- Holds the lift motor of a wafer robot on the base plate, shaft down, and lets the belt be tensioned.
- Datum: motor axis; x toward the ball screw, y toward the rear, z from the base plate.
- Motor: 40 mm square, 127.5 mm tall, 0.7 kg. Its face has a 30 mm pilot and two M4 screws on a 46 mm circle, at 45° to the sides.
- Its pulley, 34 mm across the flanges, runs 19 mm below that face. The belt's middle must lie at z 10.
- Belt: to a larger pulley at x 89.7. Tensioning needs about 2.5 mm each way along x.
- Base plate: M4 threads at x ±13, y 34.
- Room: x -28 to 24, y -21 to 60.
- Belt pull from the drive's peak: 0.95 N m / 15.3 mm = 62 N, plus tension.
- 200 a year.

The belt's height puts the motor's face at 10 + 19 = 29 mm above the base. The bracket is a 5 mm plate at that height on a single foot, 42 x 18 mm, milled in one piece from 6061 plate.

The foot stands on one side only, so the belt can leave toward the screw. It begins 22 mm from the axis, 5 mm clear of the pulley's flanges.

A 30.04 mm hole centres the motor on its pilot, and two M4 threads in the plate hold it.

Two slots run down through the full 29 mm of the foot and are milled from both ends. They are 5.5 mm wide and give 5 mm of travel along the belt. Their line lies 34 mm from the axis, 3 mm outside the foot's middle. With 12 mm washers that leaves 8 mm beside the tall motor, where the screws are tightened from above.

The part in build123d (millimetres):

```python
"""Lift motor bracket."""

import math
from functools import cache
from build123d import *

FIT = 0.04
BASE_T = 8
LIFT_BELT_Z = 18
MOTOR_CIRCLE = 46
MOTOR_PILOT = 30
BELT_OUT, MOTOR_SIDE, MOTOR_PLATE_T = 19, 31, 5
MOTOR_SLOTS = [(-13, MOTOR_SIDE - 3), (13, MOTOR_SIDE + 3)]
LIFT_MOTOR_SLOTS = [(x, MOTOR_SIDE + 3) for x, _ in MOTOR_SLOTS]  # clear of the tall motor
MOTOR_SLOT_W, MOTOR_TRAVEL = 5.5, 5
UP = (0, 0, 1)
ON_FLOOR = (Align.CENTER, Align.CENTER, Align.MIN)
CUT = Mode.SUBTRACT


def polar(r, angle):
    return r * math.cos(math.radians(angle)), r * math.sin(math.radians(angle))


def ring(circle, count, start=0.0):
    return [polar(circle / 2, start + 360 * k / count) for k in range(count)]


def level(points, z, dx=0):
    """Places in plan, at a height."""
    return [(x + dx, y, z) for x, y in points]


def disc(d, z0, z1, at=(0, 0), mode=Mode.ADD):
    with Locations((*at, z0)):
        Cylinder(d / 2, z1 - z0, align=ON_FLOOR, mode=mode)


def slab(x0, x1, y0, y1, z0, z1, mode=Mode.ADD):
    with Locations(((x0 + x1) / 2, (y0 + y1) / 2, (z0 + z1) / 2)):
        Box(abs(x1 - x0), abs(y1 - y0), abs(z1 - z0), mode=mode)


def drill(points, way, d, depth):
    with Locations(*[Plane(p, z_dir=way) for p in points]):
        Cylinder(d / 2, depth, align=ON_FLOOR, mode=CUT)


BASE_SEAT = LIFT_BELT_Z + BELT_OUT - BASE_T
MOTOR_HOLES = ring(MOTOR_CIRCLE, 2, 45)


def motor_bracket(seat, slots):
    """The motor's face lies on z = 0 with its shaft up; the slotted foot bears at z = seat."""
    z0, z1 = min(seat, 0), max(seat, MOTOR_PLATE_T)
    with BuildPart() as bracket:
        slab(-21, 21, -21, MOTOR_SIDE + 9, 0, MOTOR_PLATE_T)
        slab(-21, 21, MOTOR_SIDE - 9, MOTOR_SIDE + 9, z0, z1)
        disc(MOTOR_PILOT + FIT, 0, MOTOR_PLATE_T, mode=CUT)
        drill(level(MOTOR_HOLES, 0), UP, 4, MOTOR_PLATE_T)
        with BuildSketch(Plane.XY.offset(z0)):
            with Locations(*slots):
                SlotCenterToCenter(MOTOR_TRAVEL, MOTOR_SLOT_W)
        extrude(amount=z1 - z0, mode=CUT)
    return bracket.part


@cache
def make_lift_motor_bracket():
    return motor_bracket(BASE_SEAT, LIFT_MOTOR_SLOTS)


result = make_lift_motor_bracket()
```
